- Base plate of a benchtop pipetting robot. It carries arm, pump and labware, and keeps them in place to each other.
- Datum: front left corner, x to the right, y to the rear, in mm.
- Arm pedestal: M4 screws from below at x 9 and 109, y 183 and 301.
- Pump foot: M5 screws from below at x 6.4, y 63.4 and 110.6.
- Tip rack: foot 114 x 76, corner radius 3.5, 2 high, centred at (182, 46). It lifts out by hand and must return to the same place.
- Tube block: two 4 mm pins at (284, 20) and (284, 102).
- Dish and beaker: three 6 mm pins each, on circles of 157 about (336, 208) and 79 about (386, 59), at 65°, 185° and 305°.
- Eleven rubber feet, among them one under the rack's middle and others under pedestal and pump.
- Load: arm and pump, about 5 kg with the pedestal, and 10 N down on any tip.
- Wiped with mild detergent. At most 500 x 350. 20 a year.

The deck is mostly a hole pattern, so I want a flat sheet that wipes clean and can be machined in one setting. That keeps rack, pins and arm true to each other. I mill it from 6 mm cast acrylic, 432 x 310 mm, about 0.9 kg.

With eleven feet under the loads, 6 mm is enough: the 10 N on a tip lands within 60 mm of the foot beneath the rack.

The rack sits in a nest 114.2 x 76.2 mm, so it has 0.1 mm of play a side. The nest is 1.5 mm deep and the rack's foot 2 mm high, so the rack stands on its foot and not on its rim. 4.5 mm of sheet remains below.

Pin holes go right through and have a 0.3 mm lead-in: 6.1 mm for the large pins and 4.05 mm for the block's, whose place matters more. Screw holes are plain clearance, 4.5 and 5.5 mm.

CAD program (FreeCAD, mm):

```python
"""Deck."""

import math
import FreeCAD as App
import Part
from FreeCAD import Vector


def polar(length, angle, start=(0, 0)):
    return (start[0] + length * math.cos(math.radians(angle)), start[1] + length * math.sin(math.radians(angle)))


def pair(x, y):
    return [(x, -y), (x, y)]


def four(x, y, about=0):
    return pair(about - x, y) + pair(about + x, y)


CLEAR = {2: 2.4, 2.5: 2.9, 3: 3.4, 4: 4.5, 5: 5.5}
LEAD = 0.3  # lead-in chamfer of the pin holes
DECK_L, DECK_W, DECK_T = 432, 310, 6
ARM_Y = 242
PEDESTAL_L = 118
PEDESTAL_W = 130
PANEL_T = 12
PEDESTAL_SCREW_X = PEDESTAL_L / 2 - 9
PEDESTAL_SCREWS = four(PEDESTAL_SCREW_X, (PEDESTAL_W - PANEL_T) / 2, PEDESTAL_L / 2)
RACK_AT = (182, 46)
RACK_FOOT_L = 114
RACK_FOOT_W = 76
RACK_FOOT_R = 3.5
NEST_DEPTH = 1.5
NEST_PLAY = 0.1
BLOCK_AT = (284, 61)
BLOCK_PIN_D = 4
BLOCK_PINS = pair(0, 41)
DISH_AT = (336, 208)
DISH_D = 148
BEAKER_AT = (386, 59)
BEAKER_D = 70
PIN_D = 6
PIN_PLAY = 1.5
PIN_START = 185
DISH_PINS = [polar((DISH_D + PIN_D) / 2 + PIN_PLAY, PIN_START + 120 * k, DISH_AT) for k in range(3)]
BEAKER_PINS = [polar((BEAKER_D + PIN_D) / 2 + PIN_PLAY, PIN_START + 120 * k, BEAKER_AT) for k in range(3)]
PUMP_Y = 87
SCREW_X = 30
NEMA23_HOLES = 47.14
PILLARS = pair(SCREW_X - NEMA23_HOLES / 2, NEMA23_HOLES / 2)
DECK_BLOCK_PINS = [(BLOCK_AT[0] + x, BLOCK_AT[1] + y) for x, y in BLOCK_PINS]


def turned(outline):
    """A body of revolution about Z, from the (radius, z) corners of its section."""
    points = [Vector(r, 0, z) for r, z in outline]
    face = Part.Face(Part.makePolygon(points + points[:1]))
    return face.revolve(Vector(0, 0, 0), Vector(0, 0, 1), 360)


def holes(spots, d, lead=0):
    """Cutters for through holes at the spots; lead is the chamfer of the mouth, on the top of the deck."""
    r = d / 2
    outline = [(0, 0), (r, 0), (r, DECK_T - lead)]
    if lead:
        outline.append((r + lead, DECK_T))
    cutter = turned(outline + [(0, DECK_T)])
    return [cutter.translated(Vector(x, y, 0)) for x, y in spots]


deck = Part.makeBox(DECK_L, DECK_W, DECK_T)
cutters = holes([(x, ARM_Y + y) for x, y in PEDESTAL_SCREWS], CLEAR[4])
cutters += holes([(x, PUMP_Y + y) for x, y in PILLARS], CLEAR[5])
cutters += holes(DISH_PINS + BEAKER_PINS, PIN_D + 0.1, lead=LEAD)
cutters += holes(DECK_BLOCK_PINS, BLOCK_PIN_D + 0.05, lead=LEAD)

nest_l = RACK_FOOT_L + 2 * NEST_PLAY
nest_w = RACK_FOOT_W + 2 * NEST_PLAY
nest = Part.makeBox(
    nest_l, nest_w, NEST_DEPTH,
    Vector(RACK_AT[0] - nest_l / 2, RACK_AT[1] - nest_w / 2, DECK_T - NEST_DEPTH),
)
corners = [e for e in nest.Edges if abs(e.Length - NEST_DEPTH) < 1e-6]
cutters.append(nest.makeFillet(RACK_FOOT_R + NEST_PLAY, corners))

result = deck.cut(cutters)
Part.show(result)
```
